Design the lid that shuts the underside of a robot's cast base, below the cable room. It keeps chips and mist off the cables and comes off when they are laid or changed. It carries no load but the push of its seal.

The casting has a round recess in its underside, 344 mm across and 8 mm deep, with an opening of about 334 mm in its floor. Six M4 threads lie in bosses on a 328 mm circle, the first at 30°. A foam seal, 1 mm thick when squeezed, goes between the recess and your part. Round each screw it has a steel ring, 8 mm across with a 4.3 mm hole and 1 mm thick, which is bonded to your part: the screws clamp through the rings, and so the foam keeps its 1 mm. A flat steel plate closes off the recess 8 mm below its floor, so nothing may stand out, screw heads of 4 mm included. We build 300 a year.

Depth decides this part. Of the 8 mm, the seal takes 1 and the screw heads 4, which leaves 3 mm. A flat disc of 2.5 mm sheet fits with 0.5 mm to spare under the heads.

DC01 sheet, laser-cut and painted, is enough for a lid that only presses foam. It needs no tool and no bending. Aluminium would save weight where weight does not matter.

The disc is 343 mm across, so it drops into the recess with 0.5 mm all round and still covers the opening by more than 4 mm. Six plain 4.5 mm holes take the screws, with about 5 mm of metal outside each.

The model, in CadQuery:

```python
"""Base floor. z = 0 is the face that the seal is on, and z points down, out of the base."""

import cadquery as cq

CLEARANCE = {3: 3.4, 4: 4.5, 5: 5.5, 6: 6.6, 8: 9, 10: 11, 12: 14, 14: 15.5}

FLOOR_SEAT, FLOOR_THICK = 344, 2.5  # the lid under the base

floor = (
    cq.Workplane("XY")
    .circle((FLOOR_SEAT - 1) / 2)
    .polarArray(328 / 2, 30, 360, 6)
    .circle(CLEARANCE[4] / 2)
    .extrude(FLOOR_THICK)
)

result = floor
```
